In a pneumatic gripper a ground steel rod of 10.95 mm passes from the cylinder into a greased cavity above, and this bush guides it and keeps up to 8 bar out of that cavity. Measured from the cylinder's roof, the aluminium wall it sits in is 4.4 mm thick with a 16 H7 hole, and the piston must be stopped 4.1 mm below the roof, where it brings a sunk face 19.5 mm across and up to 1,390 N. An off-centre part briefly puts 2,900 N sideways on the rod, the temperature goes from 5 to 90 °C, and the yearly need is 800.

Bearing, seal and stop can be one turned piece. Phosphor bronze runs well on ground steel, and I cut bore, groove and seat in one chucking so that they are concentric.

The body is 16.05 h7, 0.014 to 0.05 mm tight in its hole. At 90 °C the aluminium outgrows it by about 0.006 mm, so it stays tight. Air could still creep along the turning marks in the seat, so the bush is pressed in with anaerobic retaining compound, which fills them. An 18.5 mm flange lies under the roof, and the piston's blows press the bush home instead of out. The flange's face takes 1,390 N on about 146 mm², under 10 MPa.

The groove for a 1.5 mm O-ring sits in the flange, where 2.5 mm of wall remains outside it; in the 16 mm body it would be 1.3 mm. Above the groove a land of 5.3 mm carries the rod: 2,900/(11 × 5.3) = 50 MPa, acceptable for a short contact.

CAD program (build123d, mm):

```python
"""Rod bush. Its stop face, where the piston lands, is at z = 0, and the cylinder's roof at z = 4.1.

CAVITY_Z, FLOOR_T, ROOF_Z and BUSH_Z count from the gripper's mounting face.
"""

from build123d import *

EDGE = 0.3  # broken edges and lead-ins
LIFT = 6.6  # the piston's stroke
ROD_D = 11
CAVITY_Z = 26.8
FLOOR_T = 4.5  # the cylinder's floor, on which the piston rests when down
RIM_H = 4.1
RIM_LAND = 0.8
GUIDE_GROOVE_W = 2
PISTON_GROOVE_W = 2.5
GUIDE_H = RIM_H + RIM_LAND + GUIDE_GROOVE_W / 2
PISTON_SEAL_H = GUIDE_H + (GUIDE_GROOVE_W + PISTON_GROOVE_W) / 2 + RIM_LAND
PISTON_H = PISTON_SEAL_H + PISTON_GROOVE_W / 2 + RIM_LAND
HUB_H = 7.2
ROOF_GAP = 0.3  # over the piston at the end of its stroke
ROOF_Z = FLOOR_T + PISTON_H + LIFT + ROOF_GAP
BUSH_D, BUSH_TIGHT, BUSH_FLANGE_D = 16, 0.05, 18.5  # h7 in an H7 seat, which holds it when warm too; retaining compound seals it
BUSH_Z = FLOOR_T + HUB_H + LIFT
BUSH_FLANGE_H, BUSH_L = ROOF_Z - BUSH_Z, CAVITY_Z - BUSH_Z
ROD_SEAL_H = 1.9
ROD_GROOVE_D, ROD_GROOVE_W = 13.45, 2

bore, r, flange = ROD_D / 2, (BUSH_D + BUSH_TIGHT) / 2, BUSH_FLANGE_D / 2
with BuildPart() as bush:
    with BuildSketch(Plane.XZ):
        Polygon(
            (bore + EDGE, 0), (flange - EDGE, 0), (flange, EDGE), (flange, BUSH_FLANGE_H), (r, BUSH_FLANGE_H), (r, BUSH_L - 2 * EDGE), (r - EDGE, BUSH_L),
            (bore + EDGE, BUSH_L), (bore, BUSH_L - EDGE), (bore, EDGE),
            align=None,
        )
        with Locations((0, ROD_SEAL_H)):
            Rectangle(ROD_GROOVE_D, ROD_GROOVE_W, mode=Mode.SUBTRACT)
    revolve(axis=Axis.Z)

result = bush.part
```
